A crossbar ties the two struts of a drone's landing leg together part of the way up, and also serves as the stop on which a folded 40 mm arm tube comes to rest. Measured from the middle between the struts, whose axes are 68 mm to each side, the bar sits in two sockets of 18.2 mm bore that run from 43 to 57 mm; the arm touches it in the middle, on the outboard side and about 45° below square to the struts. Allow for 100 N from someone leaning on the folded arm, and for rain and mud; 300 bars are needed a year.

At 100 N in the middle of a 136 mm span the bar sees 3.4 N m. Drawn 18 x 1 mm tube has a section modulus of 215 mm³, so that is 16 MPa before any cut-outs, and 6061-T6 has plenty in hand.

I saw the tube to 114 mm, which fills both sockets to their ends. It is bonded there, with 0.1 mm all round for the adhesive. A 3.3 mm hole 7.5 mm from each end takes a rivet, drilled together with the socket so that the two line up.

Three slots, 8 mm wide, open the upper wall: one of 28 mm in the middle and one of 23 mm on each side, with 4 mm of wall between them. They stay 2 mm clear of the sockets. They lie well round from the place where the arm rests, so it bears on whole wall. But the sockets close both ends of the tube, so with a whole lower wall it would catch rain and mud through the slots and hold about 20 ml of water with no way out. Two 6 mm holes in the lower wall drain it, straight opposite the slots and 36 mm to each side of the middle, where they are clear of the arm. The leg leans 21°, and at 6 mm the holes still reach the lowest line of the bore.

CAD program (FreeCAD, mm):

```python
"""Lower rung, the leg's crossbar: x runs from one end, 57 mm from the middle between the struts; z points up along the struts, and -y outboard."""

import FreeCAD as App
import Part
from FreeCAD import Vector

LEG_RIVET_D = 3.2
RIVET_PLAY = 0.1
STRUT_X = 68
RUNG_D = 18
LEG_WALL = 1
RUNG_SLOT_W, RUNG_SLOTS = 8, ((-29.5, 23), (0, 28), (29.5, 23))  # middle and length of each slot in the lower rung
RUNG_DRAIN_D, RUNG_DRAIN_X = 6, 36  # two drains in the lower wall, so far to each side of the middle
TEE_STOP = 11
TEE_RIVET_X = 18.5
LEG_HOLE = LEG_RIVET_D + RIVET_PLAY
RUNG_LENGTH = 2 * (STRUT_X - TEE_STOP)
X = Vector(1, 0, 0)
Y = Vector(0, 1, 0)
Z = Vector(0, 0, 1)


def tube(d, wall, length, holes=()):
    """A tube along x from 0, with holes (x, way, diameter) through one wall."""
    part = Part.makeCylinder(d / 2, length).cut(Part.makeCylinder(d / 2 - wall, length))
    part.rotate(Vector(0, 0, 0), Vector(1, 1, 1), 120)  # z to x, x to y
    for x, way, hole_d in holes:
        part = part.cut(Part.makeCylinder(hole_d / 2, d, X * x, way))
    return part


def slot(x, length, width, height):
    """A round-ended slot along x, centred at x, from z = 0 up."""
    r = width / 2
    x0, x1 = x - length / 2 + r, x + length / 2 - r
    outline = Part.Wire([
        Part.LineSegment(Vector(x0, -r, 0), Vector(x1, -r, 0)).toShape(),
        Part.Arc(Vector(x1, -r, 0), Vector(x1 + r, 0, 0), Vector(x1, r, 0)).toShape(),
        Part.LineSegment(Vector(x1, r, 0), Vector(x0, r, 0)).toShape(),
        Part.Arc(Vector(x0, r, 0), Vector(x0 - r, 0, 0), Vector(x0, -r, 0)).toShape(),
    ])
    return Part.Face(outline).extrude(Z * height)


RUNG_HOLES = [(x, Y * -1, LEG_HOLE) for x in (TEE_RIVET_X - TEE_STOP, RUNG_LENGTH - TEE_RIVET_X + TEE_STOP)]


def make_rung():
    return tube(RUNG_D, LEG_WALL, RUNG_LENGTH, RUNG_HOLES)


rung = make_rung()
for x, length in RUNG_SLOTS:
    rung = rung.cut(slot(RUNG_LENGTH / 2 + x, length, RUNG_SLOT_W, RUNG_D))
for side in (-1, 1):
    rung = rung.cut(Part.makeCylinder(RUNG_DRAIN_D / 2, RUNG_D, X * (RUNG_LENGTH / 2 + side * RUNG_DRAIN_X), Z * -1))

result = rung.removeSplitter()
Part.show(result)
```
